A 7 g lithium pouch cell in a small flying toy lies against a fixed roof, with a door 6.3 mm below it. Something between door and cell has to stop it rattling. Positions are on the door's inner face, from the aircraft's centre.

- The pouch covers x=-10 to 10 mm and y=-16.8 to 11.2 mm. Press only on the pouch, softly, with at least twice its weight.
- It may swell by 0.6 mm with age.
- The cell's plug, which stands 3.6 mm high on the door, takes up everything beyond x=-3.3 mm. Its leads run beyond x=4.6 mm and, in front, beyond y=-11.5 mm.
- A fall of 1.5 m brings 0.10 J from the cell.
- The part stays on the door when it is opened, and the cell lifts out freely.
- 50,000 a year, fitted by hand without wet glue.

A pouch must not be pressed hard or at a point, so the pad is a plain block of soft polyurethane foam, cut with a steel-rule die from sheet that is self-adhesive on one face. That face sticks to the door; the other only touches the cell.

At 8 mm thick, it is squeezed to 6.3 mm, or by 21%. If the cell swells by 0.6 mm, that becomes 29%, still soft. With about 3 kPa from such foam, 6 x 18 mm gives 108 mm² x 0.003 N/mm² = 0.3 N, more than four times the cell's weight of 0.07 N.

The 6 mm width fits between plug and leads, and the 18 mm length stays on the pouch. The corners are rounded to 1 mm. The foam takes up almost nothing of a fall. After 6.3 - 3.6 = 2.7 mm the cell meets its plug, and even at twice the pressure above, the foam has by then taken only 0.65 N x 2.7 mm = 0.0018 J, under 2% of the 0.10 J. The rest goes into pouch, plug and door, and whether the cell withstands that is to be tested.

CAD program (FreeCAD, mm):

```python
"""Cell pad. The origin is the middle of its glued face, which sits at x=0, y=-1 on the door; z points to the cell."""

import FreeCAD as App
import Part
from FreeCAD import Vector

FOAM_W = 6
FOAM_L = 18
FOAM_T = 8
FOAM_CORNER = 1

pad = Part.makeBox(FOAM_W, FOAM_L, FOAM_T, Vector(-FOAM_W / 2, -FOAM_L / 2, 0))
corners = [e for e in pad.Edges if abs(e.CenterOfMass.z - FOAM_T / 2) < 1e-6]
pad = pad.makeFillet(FOAM_CORNER, corners)

result = pad
Part.show(result)
```
